In a scraper plane this part backs a blade 73 mm wide and lets it lean 25 degrees; 2,000 a year, indoors. Take the swing axis as datum, with x forward, square to the blade, and z up along it: two fixed 5 mm dowels reach in from pads 74.8 mm apart, the blade's back lies at x = 6, and a rod's eye, 4 mm thick on a 4 x 14 mm coiled pin, pulls with 50 N at x = -2, z = 31.5. A clamping plate 74 mm wide rocks on two 5 x 12 mm dowels at x = 16, z = 33.5, each pulling forward with 1,400 N while the plate presses the blade back at z = 12 and z = 68.5; the frame's walls, 77 mm apart inside and 86 mm outside, reach z = 26.5 beside the axis and fall away forward.

The clamp's 1,400 N on each dowel decides the material. The iron round those holes is thin, 1.9 mm at the outer end, so I use ductile iron, sand cast and then milled.

A plate 5 mm thick forms the bed and runs up past z = 68.5, so that both clamping forces land on backed blade. Between the frame's walls there is no width for dowel holes beside a 73 mm blade. Two wings therefore rise above the walls and spread to 88 mm, which gives each dowel 6.8 mm of length. Their inner faces are milled 74.4 mm apart and guide the blade.

A rounded knuckle about 11 mm thick runs across the foot, bored through at 5.03 mm to turn on the fixed dowels. Behind the plate a lug 14 mm wide holds the coiled pin. Its slot, 4.3 mm wide and 16 mm tall, lets the rod's eye swing as the blade leans. The wing holes are 4.98 mm, a press fit.

CAD program (FreeCAD, mm):

```python
"""Blade holder."""

import FreeCAD as App
import Part
from FreeCAD import Vector
from math import cos, radians, sin, tan

PIN_D = 5
WING_TIGHT = 0.02
PIN_PLAY = 0.03  # in the knuckle
HINGE_D = 4
HINGE_LENGTH = 14
DRAFT = 2
STOCK = 2  # on the machined faces
BED, HOLDER_BACK, HOLDER_PARTING = 6, 1, 4
HOLDER_HALF, PLATE_HALF = 37.2, 36
KNUCKLE_R, HOLDER_TOP_R = 5, 10
WING_Y = 44
WING = [(37, 5.7, 3), (41, 5.3, 2.8), (WING_Y + STOCK + 0.2, 3.8, 2)]  # y, front radius, rear radius
HINGE_X, HINGE_Z, LUG_R = -2, 31.5, 4.5
SLOT_WIDTH = 4.3
SLOT_LENGTH = 16
CAP_X, CAP_Z, SCREW_Z = 16, 33.5, 68.5


def drafted(profile, amount):
    """Loft a wire on the parting plane along x, narrowing by the draft."""
    inset = abs(amount) * tan(radians(DRAFT))
    end = profile.makeOffset2D(-inset, 2).Wires[0].translated(Vector(amount, 0, 0))
    return Part.makeLoft([profile, end], True)


def rounded(points, radii):
    """Closed wire through the points, with each corner rounded to its radius."""
    arcs = []
    for i, (corner, r) in enumerate(zip(points, radii)):
        before = (points[i - 1] - corner).normalize()
        after = (points[(i + 1) % len(points)] - corner).normalize()
        half = before.getAngle(after) / 2
        middle = (before + after).normalize() * (r / sin(half) - r)
        reach = r / tan(half)
        arcs.append(Part.Arc(corner + before * reach, corner + middle, corner + after * reach))
    edges = []
    for arc, following in zip(arcs, arcs[1:] + arcs[:1]):
        edges.append(Part.LineSegment(arc.EndPoint, following.StartPoint).toShape())
        edges.append(following.toShape())
    return Part.Wire(edges)


def parting(y, z):
    """Point on the parting plane."""
    return Vector(HOLDER_PARTING, y, z)


def holder_casting():
    """The raw casting, with stock on the bed, the wings' faces and the knuckle's ends."""
    sections = []
    for y, front, rear in [(PLATE_HALF - 4, *WING[0][1:]), *WING]:
        back, flare = HOLDER_PARTING - rear, (CAP_X - HOLDER_PARTING) * tan(radians(DRAFT))
        points = [
            Vector(back, -y, CAP_Z - front - flare),
            Vector(CAP_X + front, -y, CAP_Z - front + 0.1),
            Vector(CAP_X + front, -y, CAP_Z + front - 0.1),
            Vector(back, -y, CAP_Z + front + flare),
        ]
        sections.append(rounded(points, [rear, front - 0.2, front - 0.2, rear]))
    outer, inner = WING_Y + STOCK, HOLDER_HALF - STOCK
    outline = Part.makePolygon([
        Vector(HOLDER_BACK + 0.3, -inner + 2, 0),
        Vector(0, -outer + 0.2, 0),
        Vector(HOLDER_PARTING, -outer, 0),
        Vector(24, -outer + 0.6, 0),
        Vector(24, -inner - 0.3, 0),
        Vector(BED, -inner + 0.3, 0),
        Vector(BED, -inner + 2, 0),
        Vector(HOLDER_BACK + 0.3, -inner + 2, 0),
    ])
    wing = Part.makeLoft(sections, True, False, False, 8).common(
        Part.Face(outline).extrude(Vector(0, 0, 50))
    )

    # bed plate
    crown_y = HOLDER_TOP_R * cos(radians(30))
    crown_z = SCREW_Z + HOLDER_TOP_R * sin(radians(30))
    crown, shoulder = parting(crown_y, crown_z), parting(PLATE_HALF, CAP_Z + 5.5)
    # the flank's arc leaves the crown tangentially
    radial = Vector(0, cos(radians(30)), sin(radians(30)))
    chord = shoulder - crown
    flank_r = chord.dot(chord) / (2 * chord.dot(radial))
    centre = crown + radial * flank_r
    flank = centre + ((crown + shoulder) * 0.5 - centre).normalize() * flank_r
    corners = [
        shoulder,
        parting(PLATE_HALF, -KNUCKLE_R),
        parting(-PLATE_HALF, -KNUCKLE_R),
        parting(-PLATE_HALF, CAP_Z + 5.5),
    ]
    curves = [
        Part.Arc(parting(-crown_y, crown_z), parting(0, SCREW_Z + HOLDER_TOP_R), crown),
        Part.Arc(crown, flank, shoulder),
        *[Part.LineSegment(a, b) for a, b in zip(corners, corners[1:])],
        Part.Arc(corners[-1], parting(-flank.y, flank.z), parting(-crown_y, crown_z)),
    ]
    plate = Part.Wire([curve.toShape() for curve in curves])
    holder = drafted(plate, BED + STOCK - HOLDER_PARTING).fuse(drafted(plate, HOLDER_BACK - HOLDER_PARTING))

    # knuckle and hinge lug
    for x, z, r, half in (
        (0, 0, KNUCKLE_R, HOLDER_HALF + STOCK),
        (HINGE_X, HINGE_Z, LUG_R, HINGE_LENGTH / 2 + 0.2),
    ):
        height = r + 0.15
        root = Part.makePolygon([
            parting(-half, z - height),
            parting(half, z - height),
            parting(half, z + height),
            parting(-half, z + height),
            parting(-half, z - height),
        ])
        bead = drafted(root, x - r - HOLDER_PARTING)
        long_edges = [
            e for e in bead.Edges
            if e.CenterOfMass.x < x - r + 0.1 and e.BoundBox.YLength > r
        ]
        bead = bead.makeFillet(r - 0.3, long_edges)
        holder = holder.fuse(bead.fuse(drafted(root, BED + STOCK - HOLDER_PARTING)))

    # root of the lug on the plate's back
    around = App.BoundBox(
        HOLDER_BACK - 0.1, -HINGE_LENGTH / 2 - 1, HINGE_Z - LUG_R - 1,
        HOLDER_BACK + 0.1, HINGE_LENGTH / 2 + 1, HINGE_Z + LUG_R + 1,
    )
    holder = holder.makeFillet(2, [e for e in holder.Edges if around.isInside(e.CenterOfMass)])
    return holder.fuse(wing).fuse(wing.mirror(Vector(0, 0, 0), Vector(0, 1, 0)))


# bed, wing faces and the knuckle's ends
holder = (
    holder_casting()
    .cut(Part.makeBox(30, 2 * HOLDER_HALF, 200, Vector(BED, -HOLDER_HALF, -100)))
    .common(Part.makeBox(60, 2 * WING_Y, 200, Vector(-30, -WING_Y, -100)))
    .cut(Part.makeBox(20, 10, 20, Vector(-10, HOLDER_HALF, -10)))
    .cut(Part.makeBox(20, 10, 20, Vector(-10, -HOLDER_HALF - 10, -10)))
)

# slot for the rod's eye
slot_x, slot_y = HINGE_X + LUG_R, SLOT_WIDTH / 2
top = HINGE_Z + SLOT_LENGTH / 2
bottom = HINGE_Z - SLOT_LENGTH / 2
slot = Part.Wire([
    Part.LineSegment(
        Vector(slot_x, slot_y, bottom + slot_y), Vector(slot_x, slot_y, top - slot_y)
    ).toShape(),
    Part.Arc(
        Vector(slot_x, slot_y, top - slot_y),
        Vector(slot_x, 0, top),
        Vector(slot_x, -slot_y, top - slot_y),
    ).toShape(),
    Part.LineSegment(
        Vector(slot_x, -slot_y, top - slot_y), Vector(slot_x, -slot_y, bottom + slot_y)
    ).toShape(),
    Part.Arc(
        Vector(slot_x, -slot_y, bottom + slot_y),
        Vector(slot_x, 0, bottom),
        Vector(slot_x, slot_y, bottom + slot_y),
    ).toShape(),
])
holder = holder.cut(Part.Face(slot).extrude(Vector(-3 * LUG_R, 0, 0)))

# pin holes
for x, z, diameter, half in (
    (0, 0, PIN_D + PIN_PLAY, 2 * WING_Y),
    (CAP_X, CAP_Z, PIN_D - WING_TIGHT, 2 * WING_Y),
    (HINGE_X, HINGE_Z, HINGE_D, HINGE_LENGTH / 2 + 1),
):
    holder = holder.cut(
        Part.makeCylinder(diameter / 2, 2 * half, Vector(x, -half, z), Vector(0, 1, 0))
    )

result = holder
Part.show(result)
```
